- In a bead mill a vertical slider runs in a tubular guide above the crank. This part carries that guide on top of four pillars.
- Datum: the slider's axis, on the part's top face.
- Pillars: 20 mm across, flat tops with M8 threads, at (±38, ±55) mm. They are screwed from above.
- Guide: a spigot of 32 mm diameter, 10 mm long, points down. Its 64 mm flange lies on top, 8 mm thick, with M5 × 16 screws at (±18, ±18) mm.
- The guide must stand over the crank. The rod can take up 1 mm of error each way along the crankshaft.
- Side force from the rod: up to 100 N, acting 64 mm below the top face, reversing at up to 2,100 strokes a minute.
- The slider's fork, below, rises to 14 mm under the top face.
- Electrics begin 72 mm to the left; the drive floats 3 mm.
- One per machine, 300 a year.

The plate joins four pillars to one guide and has to stay flat under a force that reverses with every stroke. I cut it by laser from 10 mm S235, drill and tap it, and zinc plate it.

- **Thickness, 10 mm.** It gives the M5 screws 16 − 8 = 8 mm of thread, so ten turns, and keeps 4 mm from the slider's fork. Bending is slight: 100 N about 59 mm below the plate's middle makes 5.9 N m. Beside the bore that is 5,900 / (105.6 × 10² / 6) = 3.4 MPa.
- **Bore, 32.4 mm.** It places the guide's spigot to within 0.2 mm.
- **Pillar holes, 8.4 mm.** They allow another 0.2 mm. Both together are well inside the 1 mm that the rod takes up.
- **Outline, 104 × 138 mm with 14 mm corners.** The corners run round the pillars' axes, so each pillar's whole face is covered with 4 mm to spare.

The part in build123d (millimetres):

```python
"""Head plate. The origin is on the slider's axis, on the underside; the brief's datum, the top face, is at z = 10."""

from build123d import *

AXIS_Y = 10  # the slider's y in the whole machine; taken off again for the pillar holes
PILLARS = [(x, AXIS_Y + y) for x in (-38, 38) for y in (-55, 55)]
M8_CLEAR = 8.4
HEAD_T = 10
GUIDE_D = 32
GUIDE_SCREWS = [(x, y) for x in (-18, 18) for y in (-18, 18)]
SUB = Mode.SUBTRACT


def holes(places, d, plane=Plane.XY, depth=400):
    """Cuts holes into the current part, to both sides of the plane."""
    with Locations(*[plane.location * Pos(p) for p in places]):
        Cylinder(d / 2, 2 * depth, mode=SUB)


with BuildPart() as p:
    with BuildSketch():
        RectangleRounded(104, 138, 14)
    extrude(amount=HEAD_T)
    holes([(0, 0)], GUIDE_D + 0.4)
    holes([(x, y - AXIS_Y) for x, y in PILLARS], M8_CLEAR)
    holes(GUIDE_SCREWS, 5)

result = p.part
```
